On this small quadcopter a battery of 72 x 35 x 36 mm and 178 g rides above the electronics, and this part carries it. With the datum at the aircraft's centre, x aft, the battery's middle is at x = 3 and it lies lengthwise. Two straps, 16 mm wide and 1.2 thick, run round its flanks at x = 4 and 26 and have to pass beneath it. Six M3 pillars support the part at (±41, ±14) and (-26, ±9.5). Their screws go in from above and have heads 1.65 mm high; a foam pad 4 mm thick, with holes round the two heads at x = -26, lies between the part and the battery and keeps the cells off them. A mast's foot hangs below from M3 screws at (41, ±5). A 5.8 GHz aerial stands just underneath, at (-33, 18). A hard landing presses the battery down with about 92 N. The yearly need is 50.

An aerial right below rules out metal or carbon, which would screen it. Phenolic laminate lets the signal through and mills cleanly from sheet.

The battery's 92 N bends the plate between the pillars at x = -26 and 41, a span of 67 mm: 92 × 67 / 8 = 770 N mm. The weakest section crosses a window and both strap slots, where 24 mm of width is left. At 2 mm thick that gives 770 / (24 × 2² / 6) = 48 MPa, about half of what such laminate bears in bending.

The strap slots are 19 by 2.5 mm, and their inner edges lie at y = ±17.5, level with the battery's flanks, so the straps pull straight down. The plate is 47 mm wide there, which leaves 3.5 mm outside each slot, and narrows to 36 mm at its ends. Three windows of 8 by 18 mm lie along the middle.

CAD program (build123d, mm):

```python
"""Top plate."""

from build123d import *

def pair(x, y):
    return [(x, -y), (x, y)]


M3_CLEAR = 3.4
TOP_T = 2
PLATE_CORNER = 4
TOP_L, TOP_W, TOP_END_W, TOP_WAIST_X = 92, 47, 36, (-14, 37)
TOP_WINDOWS, TOP_WINDOW = (-12, 4, 20), (8, 18)
STANDOFF_X, STANDOFF_Y = 41, 14
STANDOFFS = [*pair(-STANDOFF_X, STANDOFF_Y), *pair(STANDOFF_X, STANDOFF_Y), *pair(-26, 9.5)]  # the inner pair
FOOT_HOLES = pair(STANDOFF_X, 5)
PACK = (72, 35, 36)
STRAP_X = (4, 26)
STRAP_SLOT = (18, 2.5)

with BuildPart() as plate:
    with BuildSketch() as plan:
        side = [(-TOP_L / 2, TOP_END_W / 2), (TOP_WAIST_X[0], TOP_W / 2), (TOP_WAIST_X[1], TOP_W / 2), (TOP_L / 2, TOP_END_W / 2)]
        Polygon(*[(x, -y) for x, y in side], *side[::-1], align=None)
        fillet(plan.vertices(), PLATE_CORNER)
        with Locations(*[p for x in STRAP_X for p in pair(x, (PACK[1] + STRAP_SLOT[1]) / 2)]):
            SlotOverall(STRAP_SLOT[0] + 1, STRAP_SLOT[1], mode=Mode.SUBTRACT)
        with Locations(*[(x, 0) for x in TOP_WINDOWS]):
            SlotOverall(TOP_WINDOW[1], TOP_WINDOW[0], rotation=90, mode=Mode.SUBTRACT)
    extrude(amount=TOP_T)
    with Locations(*STANDOFFS, *FOOT_HOLES):
        Hole(M3_CLEAR / 2)

result = plate.part
```
